- Joins a side rail, an axle and a cross pillar at each corner of a toy car that children assemble. 80,000 a year; one shape for all corners is wanted.
- Datum: a point on the rail's flat inner face, at mid-height.
- Rail: a square seat at the datum, 6 mm at its mouth, 1.1 mm deep, 15 degrees a side; M2 holes 5 mm to each side.
- Axle: 2 mm plain steel, turning 15 mm below the datum, at some 200 rpm, dry. It is pushed in from the car's inside, and at one corner from the outside.
- Pillar: 3.2 mm round brass, 32 mm long, centred between rails whose inner faces are 36 mm apart; 15 mm above the datum. An M2 screw from outside clamps it. Two pillars alone keep the car's sides parallel.
- Load: 12.5 N upwards from the axle.
- Room: 7.6 mm from the datum, along the rail towards its middle.

Three things meet here, in one vertical line, so the piece becomes a flat cross. It is 3 mm thick, moulded in ABS, and symmetrical about that line, which lets it fit all four corners.

A square tapered pilot, 0.9 mm high, wedges in the rail's seat. It cannot turn, and it stops short of the seat's floor. The two screws pass outside it, in short arms that end 7.3 mm from the centre.

The lower arm holds the axle in a 2.2 mm hole with a 0.5 mm funnel on the inner face. The plain length left is 2.2 mm, so 12.5 N presses with 12.5 / (2 x 2.2) = 2.8 MPa. The arm tapers, but keeps about 1.7 mm beside the hole.

In the upper arm the pillar sinks 1 mm into a 3.25 mm seat, with 2 mm of plastic left under the screw.

The model, in CadQuery:

```python
"""Upright. The origin is at mid-thickness, so the datum on the rail's face lies at z = 1.5. Its pilot points toward +z, into the rail; the pillar sits in the arm at +y, and the axle runs in the other."""

import cadquery as cq

pitch = 5
bearing_d = 2.2  # moulded: 0.2 of play on a shaft
screw_hole = 2.2  # passes M2 (ISO 273, fine)
pilot_high, pilot_taper = 0.9, 15  # tapered pilots locate the bearings on the rail, and the screws only clamp
pilot_side, pilot_corner = 6, 0.5  # an upright's pilot is square, so it cannot turn
bearing_lead = 0.5  # the funnel that catches a shaft's end
lead_in = 0.3
draft = 1
edge_r = 0.4
cross_thick = 3
long_arm, long_root, long_tip = 21.5, 6.6, 3.8
taper_from = 11
short_arm, short_width = 7.3, 8.6
cross_corner = 0.8
arm_hole = 3 * pitch
ejector_d, ejector_deep, ejector_at = 1.8, 0.1, 19.6
pillar_seat, pillar_sunk = 3.25, 1  # in an upright: it locates the pillar's end with 0.05 of play


def bore(d, bottom, top, lower=0, upper=0):
    """A hole along z, with a lead-in of that size at its lower and its upper end."""
    r = d / 2
    foot = [(r + lower, bottom), (r, bottom + lower)] if lower else [(r, bottom)]
    head = [(r, top - upper), (r + upper, top)] if upper else [(r, top)]
    return (
        cq.Workplane("XZ")
        .polyline([(0, bottom), *foot, *head, (0, top)])
        .close()
        .revolve(360, (0, 0, 0), (0, 1, 0))
    )


def mirrored(quarter):
    """The closed outline of which these points are the quarter at +x and +y."""
    side = quarter + [(-x, y) for x, y in reversed(quarter)]
    points = side + [(-x, -y) for x, y in side]
    return points + points[:1]


def cross_outline():
    """The short arms lie along x, the long ones along y."""
    quarter = [(short_arm, short_width / 2), (long_root / 2, short_width / 2),
               (long_root / 2, taper_from), (long_tip / 2, long_arm)]
    return (
        cq.Sketch()
        .polygon(mirrored(quarter))
        .vertices("<X or >X or <Y or >Y")
        .fillet(cross_corner)
    )


def long_outline():
    """The two long arms alone."""
    return (
        cq.Sketch()
        .polygon(mirrored([(long_root / 2, taper_from), (long_tip / 2, long_arm)]))
        .vertices("<Y or >Y")
        .fillet(cross_corner)
    )


def short_outline():
    """The two short arms alone."""
    return cq.Sketch().rect(2 * short_arm, short_width).vertices().fillet(cross_corner)


def ejector_marks():
    """The marks of the ejector pins at the tips of the long arms, and the sinks opposite them."""
    return (
        cq.Workplane("XY")
        .pushPoints([(0, end * ejector_at, face * cross_thick / 2) for end in (1, -1) for face in (1, -1)])
        .cylinder(2 * ejector_deep, ejector_d / 2)
    )


half = cross_thick / 2
# the inner corners are sharp below the parting plane, and slightly rounded above it
lower_half = (
    cq.Workplane("XY")
    .placeSketch(long_outline())
    .extrude(-half, taper=draft)
    .union(cq.Workplane("XY").placeSketch(short_outline()).extrude(-half, taper=draft))
)
pilot = (
    cq.Workplane("XY", origin=(0, 0, half))
    .placeSketch(cq.Sketch().rect(pilot_side, pilot_side).vertices().fillet(pilot_corner))
    .extrude(pilot_high, taper=pilot_taper)
)
upright = (
    cq.Workplane("XY")
    .placeSketch(cross_outline())
    .extrude(half, taper=draft)
    .union(lower_half)
    .faces("<Z or >Z")
    .edges()
    .fillet(edge_r)
    .union(pilot)
    .pushPoints([(-pitch, 0), (0, 0), (pitch, 0), (0, arm_hole)])
    .circle(screw_hole / 2)
    .cutThruAll()
    .cut(bore(pillar_seat, -half, pillar_sunk - half, lead_in).translate((0, arm_hole, 0)))
    .cut(bore(bearing_d, -half, half, bearing_lead, lead_in).translate((0, -arm_hole, 0)))
    .cut(ejector_marks())
)

result = upright
```
